- Closes a seven-wire print head, keeps seven armatures in place and sets how far they lift.
- Datum: the head's axis, and the flat face, 27 mm across, that the cap rests on.
- Armatures: 1.2 mm thick, evenly spaced, each with its heel at radius 12. From the heel inwards each is 6 mm wide for 1.4 mm, then 4 mm wide up to 6.4 mm, and narrows to 1.4 mm at 8.4 mm. It ends at 10.1 mm. All its corners, the inner ones too, have a radius of 0.4 mm.
- At rest each leans 3.6° about its heel, which gives the wires 0.5 to 0.6 mm of travel. Light springs push it up.
- From the first armature, tapped M2 holes lie at ±77.1° and a 2 mm cable leaves at 180°, all at radius 9.8.
- Blows up to every 1.33 ms, coil heat, grease.
- 30,000 a year.

The cap is both nest and back stop, so its pocket depth sets the wires' travel. Glass-filled nylon, PA6-GF30, stays stiff when warm, and one moulding forms all seven pockets together.

Each pocket follows its armature's outline with 0.12 mm of play, which stops the armature wandering. The pocket's corners are rounded to 0.3 mm, which keeps the 0.12 mm where it narrows behind the heel. Sharp corners would leave the armature's 0.4 mm radius only 0.004 mm there, so it could bind. A round hollow, 13.6 mm across and 2.1 mm deep, frees the tips. The armature therefore stops against the pocket's inner edge, 5.5 mm from its heel. The depth there is 1.2 + 5.5 × tan 3.6° = 1.55 mm. The springs push beyond this stop, at the tips, so they also keep the heel down on its seat.

The body is 2.8 mm thick, which leaves 1.2 mm over the pockets. A raised disc of 0.8 mm on the outside keeps 1.5 mm over the deeper hollow. Three 2.2 mm holes pass the screws and the cable.

The part in FreeCAD (millimetres):

```python
"""Head cap. Each armature rests against the inner edge of its pocket, so that the wire's spring keeps its heel on the rim.

z is measured from the head's front tip: the face that the cap rests on lies at z = 23.6. The first armature points to +Y.
"""

import math
import FreeCAD as App
import Part
from FreeCAD import Vector

HEAD_R = 13.5
POLES = 23.5
CAP = 26.4
RESIDUAL = 0.1
HEEL_R = 12
ARMATURE_T = 1.2
ARMATURE_SWING = 3.6
BACK_STOP_R, ARMATURE_HALF = 6.8, 2
WIRES = 7


def polar(r, angle):
    return r * math.cos(math.radians(angle)), r * math.sin(math.radians(angle))


CAP_SCREWS, COIL_LEAD = ([polar(9.8, 90 + 360 * k / WIRES) for k in pair] for pair in ((1.5, -1.5), (3.5,)))


def armature_outline(play=0):
    """From the heel, on which it rocks, to the tip that drives the wire."""
    half = [(play, 3), (-1.4 - play, 3), (-1.4 - play, ARMATURE_HALF), (-6.4, ARMATURE_HALF), (-8.4, 0.7), (-10.1, 0.7)]
    return [*[(x, y + play) for x, y in half], *[(x, -y - play) for x, y in reversed(half)]]


z, lever = POLES + RESIDUAL, HEEL_R - math.sqrt(BACK_STOP_R**2 - ARMATURE_HALF**2)
base = Vector(0, 0, z)

cap = Part.makeCylinder(HEAD_R, CAP - z, base)
cap = cap.fuse(Part.makeCylinder(BACK_STOP_R + 0.9, CAP + 0.8 - z, base))

points = [Vector(HEEL_R + x, y, z) for x, y in armature_outline(0.12)]
pocket = Part.Face(Part.makePolygon(points + points[:1])).extrude(
    Vector(0, 0, ARMATURE_T + lever * math.tan(math.radians(ARMATURE_SWING)) + 0.01)
)
upright = [e for e in pocket.Edges if e.BoundBox.ZLength > 1]
pocket = pocket.makeFillet(0.3, upright)  # clears the armature's inner corners, whose radius is 0.4
for k in range(WIRES):
    cap = cap.cut(pocket.rotated(Vector(0, 0, 0), Vector(0, 0, 1), 90 + 360 * k / WIRES))

cap = cap.cut(Part.makeCylinder(BACK_STOP_R, 2.1, base))
for x, y in CAP_SCREWS + COIL_LEAD:
    cap = cap.cut(Part.makeCylinder(2.2 / 2, CAP - z, Vector(x, y, z)))

result = cap.removeSplitter()
Part.show(result)
```
